- A disc of wire mesh, 6.6 mm across and 0.32 mm thick, filters the air in the end of an aluminium pipe thread. This part keeps it there for good.
- Depths from the thread's end face: recess 7.7 mm across to 0.4 mm, 45 degree countersink to 0.85 mm, then a seat of 6.790 to 6.805 mm, anodised, down to a floor at 2.32 mm.
- The mesh lies on that floor, which is open inside a 6 mm circle. Don't cover the opening.
- The aluminium round the seat is only 0.9 mm thick and carries the thread outside, which must keep its size.
- Vacuum of 90 kPa on a blocked mesh pulls outward with 2.5 N.
- Nothing may stand above the end face.
- Damp air, -40 to 200 °C.
- 20,000 a year, as cheaply as possible.

A press fit needs no groove in the thin aluminium. The body is 6.84 h7, so it is 0.02 to 0.05 mm tight. With a wall of only 0.42 mm, the rim yields before it can swell the thread much. At the loosest fit I estimate about 26 MPa over 18 mm² of contact. With friction of 0.15 that holds some 70 N at room temperature. At 200 °C the aluminium has grown 0.008 mm more than the steel, which leaves 0.012 mm of press and some 40 N, still far above 2.5 N.

Stainless 304 resists damp air. I turn the rim from 8 x 1 mm tube, whose drawn 6 mm bore already matches the opening in the floor, so only the outside and the ends are cut.

It is 1.9 mm long with a 0.2 mm flange, so with its foot on the mesh its top lies 0.1 mm below the end face. A length of 2 mm would be flush only at nominal sizes: a few hundredths on the rim, the floor or the mesh could leave it standing above the end face. I press it home with a 7.5 mm punch, which fits into the recess. A small taper at the foot, 0.1 mm deep over 0.3 mm, starts it in the seat. The 7.6 mm flange has 0.05 mm of room all round, and the 45 degree cone beneath it stays off the countersink, so the foot always lands first and clamps the mesh.

The part in FreeCAD (millimetres):

```python
"""Filter rim."""

import FreeCAD as App
import Part
from FreeCAD import Vector

RIM_D = 7.6
RIM_BORE = 6
RIM_TOP = 0.1  # its depth below the thread's end face, so that tolerances can't lift it above
RIM_FLANGE = 0.2  # a 45 degree cone runs from it to the body
RIM_LEAD_L = 0.3
RIM_LEAD = 0.1
BODY_PRESS = 0.04  # 0.02 to 0.05 tight in the anodised seat; the rim's thin wall gives, and the thread keeps its size
SEAT_D = 6.8  # no wider than the bore of 1/8 schedule 40 pipe to ASME B36.10, so the thread keeps that pipe's wall
MESH_DEPTH = 2
BODY_D = SEAT_D + BODY_PRESS
BODY_TOP = RIM_TOP + RIM_FLANGE + (RIM_D - BODY_D) / 2

points = [
    Vector(RIM_BORE / 2, 0, -RIM_TOP),
    Vector(RIM_BORE / 2, 0, -MESH_DEPTH),
    Vector(BODY_D / 2 - RIM_LEAD, 0, -MESH_DEPTH),
    Vector(BODY_D / 2, 0, RIM_LEAD_L - MESH_DEPTH),
    Vector(BODY_D / 2, 0, -BODY_TOP),
    Vector(RIM_D / 2, 0, -RIM_TOP - RIM_FLANGE),
    Vector(RIM_D / 2, 0, -RIM_TOP),
]
profile = Part.Face(Part.makePolygon(points + points[:1]))
rim = profile.revolve(Vector(0, 0, 0), Vector(0, 0, 1), 360)

result = rim
Part.show(result)
```
